A drone's tail leg stands in a socket between two upright webs in the tail cone. Design the web; one shape serves both sides, 400 a year.

Coordinates are y from the nose and z from the body's seam plane. The web stands lengthwise, 24.6 from the centre line. It meets one cross frame at y 835 and another at y 958.5, and the skins above and below, about 55 from the plane at the front and 44 at the rear.

The socket's flat cheek lies against the web's inner face. It has two 10 mm pegs, 3 long, at (845, −3) and (862, −36). A 2 mm thick yoke of the socket, 24 high and centred at z −32, crosses the web along the front frame.

A hard landing brings 215 N upward and 26 N m sideways into the socket. Count on 640 N in one web.

The leg's sideways moment becomes a push on one web and a pull on the other: 26 N m / 0.049 m, plus half the upward load, is the 640 N. Shared by two pegs in 3 mm plywood, it bears with 320/(10 × 3) = 11 MPa, and the glued cheek helps. So I laser-cut the web from 3 mm plywood and varnish it, except where it is glued.

The peg holes are 10.2 mm, which leaves a glue line. A notch 2.1 deep and 24.2 high in the front edge lets the yoke pass.

Behind the socket the web only has to link the two frames and the skins. A 64 mm square window with 16 mm corners saves weight there. At least 13 mm remains above and below it, and 21 mm between it and the nearer peg hole.

The model, in CadQuery:

```python
"""Tail web, in the brief's y and z; x = 0 is the middle of its thickness, not the body's centre line."""

import math
import cadquery as cq

GLUE = 0.1
BODY_WALL = 0.8
PLY = 3
SINK = 1.2  # a skin's nose stands upright this far past the seam, which gives it draft
ROOT_X, ROOT_LE, ROOT_TE = 250, 270, 725
WING_SWEEPS = (31.7, 23.7)  # leading and trailing edge
CURVED = 0.74  # share of the chord that is curved; a straight wedge follows
STATIONS = (0, 0, 0.1, 0.3, 0.6, 1)  # control points of a section, as shares of its curved part
WEDGE = 0.096  # slope of each side toward the trailing edge
WING_FOIL = {1: (0.033, 0.075, 0.125, WEDGE), -1: (0.026, 0.030, 0.026, WEDGE)}  # reflexed, 11% thick: three heights and the wedge
HULL_END = 1165
HULL_EDGE = 255
NOSE_X = (0, 65, 125, 130, 145, 195, 225, HULL_EDGE)
NOSE_Y = (6, 6, 160, 155, 200)  # the last three lie on the wing's leading edge
TAIL_X = (0, 70, 92, 60, 46, 70, 225, HULL_EDGE)
HUMP = (1, 1, 0.84, 0.38, 0, 0, 0, 0)  # how much of the spine's height each has
TAPER_FROM, TAPER = 400, (0, 0, 0.3, 0.56, 1)  # how the sections pass from NOSE_X to TAIL_X
SPINE = {1: (24, 44, 134), -1: (33, 72, 112)}  # control heights of back and belly
CONE_Y, CONE_H, CONE_END_H = 700, 68, 28.5  # where the straight tail cone begins, and its half heights
FLANK = 0.00011  # how fast the wing's fillet fades into the cone
TAIL_FRAME_Y = 833.5
CONE_FRAME_Y = 960
LEG_FLANGE_W = 44
TAIL_LEG_AT = (0, 854, -21)
LEG_SOCKET_W = LEG_FLANGE_W + 2
CHEEK_T, LEG_PEG_D = 2, 10  # the socket's cheeks are bonded and pegged to the two webs: 320 N on a peg, or 0.4 MPa if the glue bears it alone
TAIL_PEGS = ((-9, 18), (8, -15))
TAIL_FRAME_PEGS = ((-34, -11), (34, -11))
TAIL_YOKE_H = 24


def tan(degrees):
    return math.tan(math.radians(degrees))


def bezier(values, t):
    n = len(values) - 1
    return sum(math.comb(n, i) * t**i * (1 - t) ** (n - i) * v for i, v in enumerate(values))


def wing_chord(s):
    """Leading edge and chord at s."""
    le, te = ROOT_LE + s * tan(WING_SWEEPS[0]), ROOT_TE + s * tan(WING_SWEEPS[1])
    return le, te - le


def foil_heights(chord, shape, sink=SINK):
    """Control heights of one side of a section; the last two lead into its wedge."""
    *heights, wedge = shape
    return [-sink, *(chord * h for h in heights), *(chord * wedge * (1 - CURVED * k) for k in STATIONS[-2:])]


def foil_height(chord, shape, share):
    if share >= CURVED:
        return chord * shape[-1] * (1 - share)
    return bezier(foil_heights(chord, shape), math.sqrt(max(share, 0) / CURVED))


def hull_surface(u, t, side):
    """A point of the body's back (1) or belly (-1): u runs from the spine (0) to the wing root (1), t from the nose to the tail."""
    across = abs(u)
    front = bezier([*NOSE_Y, *(wing_chord(x - ROOT_X)[0] for x in NOSE_X[-3:])], across)
    station = HULL_END * t * t
    y = station + front * (1 - t * t)
    taper = bezier(TAPER, max(y - TAPER_FROM, 0) / (HULL_END - TAPER_FROM))
    x = bezier(NOSE_X, across) * (1 - taper) + bezier(TAIL_X, across) * taper
    te = sum(wing_chord(x - ROOT_X))
    wing = foil_height(te - front, WING_FOIL[side], (y - front) / (te - front)) - FLANK * max(y - te, 0) ** 2
    slope = (CONE_H - CONE_END_H) / (HULL_END - CONE_Y)
    controls = [-SINK, *SPINE[side], CONE_H + slope * CONE_Y * (1 - STATIONS[-2]), CONE_H]
    spine = bezier(controls, math.sqrt(station / CONE_Y)) if station < CONE_Y else CONE_H - slope * (station - CONE_Y)
    hump = bezier(HUMP, across)
    return cq.Vector(math.copysign(x, u), y, side * (hump * spine + (1 - hump) * wing))


def hull_point(u, t, side, depth):
    """The point depth under the surface."""
    here, step = hull_surface(u, t, side), 1e-4
    along_u = hull_surface(u + step, t, side) - hull_surface(u - step, t, side)
    along_t = hull_surface(u, t + step, side) - here
    return here - along_u.cross(along_t).normalized() * (side * depth)


def hull_height(x, y, side, depth=0.0):
    """The z of the back or belly above (x, y), depth under its surface."""
    u, t = abs(x) / HULL_EDGE, math.sqrt(y / HULL_END)
    for _ in range(20):
        here = hull_point(u, t, side, depth)
        dx, dy = abs(x) - here.x, y - here.y
        if math.hypot(dx, dy) < 1e-3:
            break
        a, b = ((hull_point(u + du, t + dt, side, depth) - here) * 1000 for du, dt in ((1e-3, 0), (0, 1e-3)))
        area = a.x * b.y - a.y * b.x
        u += max(-0.1, min(0.1, (dx * b.y - dy * b.x) / area))
        t = max(t / 2, t + (a.x * dy - a.y * dx) / area)
    return here.z


def frame_outline(x, start, end):
    """The outline of a plywood frame that stands at x and fills the body from start to end along y."""
    count, sides = math.ceil((end - start) / 10), []
    for side in (1, -1):
        points = []
        for i in range(count + 1):
            along = start + (end - start) * i / count
            heights = [abs(hull_height(round(x + off, 3), round(along, 3), side, BODY_WALL + GLUE)) for off in (-PLY / 2, PLY / 2)]
            points.append((along, side * min(heights)))
        sides.append(points)
    top, bottom = sides
    parameters = list(range(count + 1))
    return (
        cq.Workplane("YZ")
        .spline(top, parameters=parameters)
        .lineTo(*bottom[-1])
        .spline(bottom[::-1], parameters=parameters)
        .close()
    )


WEB_OFFSET = LEG_SOCKET_W / 2 + GLUE + PLY / 2  # each leg socket is bonded between two webs

web = frame_outline(WEB_OFFSET, TAIL_FRAME_Y + PLY / 2 + GLUE, CONE_FRAME_Y - PLY / 2 - GLUE).extrude(PLY / 2, both=True)

# 64 x 64 with corners of 16
window = cq.Workplane("YZ", origin=(0, 915, 0)).rect(32, 32).offset2D(16).extrude(PLY, both=True)

# for the socket's yoke
yoke = (
    cq.Workplane("YZ", origin=(0, TAIL_FRAME_Y + PLY / 2 + GLUE, TAIL_LEG_AT[2] + TAIL_FRAME_PEGS[0][1]))
    .rect(2 * (CHEEK_T + GLUE), TAIL_YOKE_H + 2 * GLUE)
    .extrude(PLY, both=True)
)

pegs = (
    cq.Workplane("YZ", origin=TAIL_LEG_AT)
    .pushPoints(TAIL_PEGS)
    .circle(LEG_PEG_D / 2 + GLUE)
    .extrude(PLY, both=True)
)

result = web.cut(window).cut(yoke).cut(pegs)
```
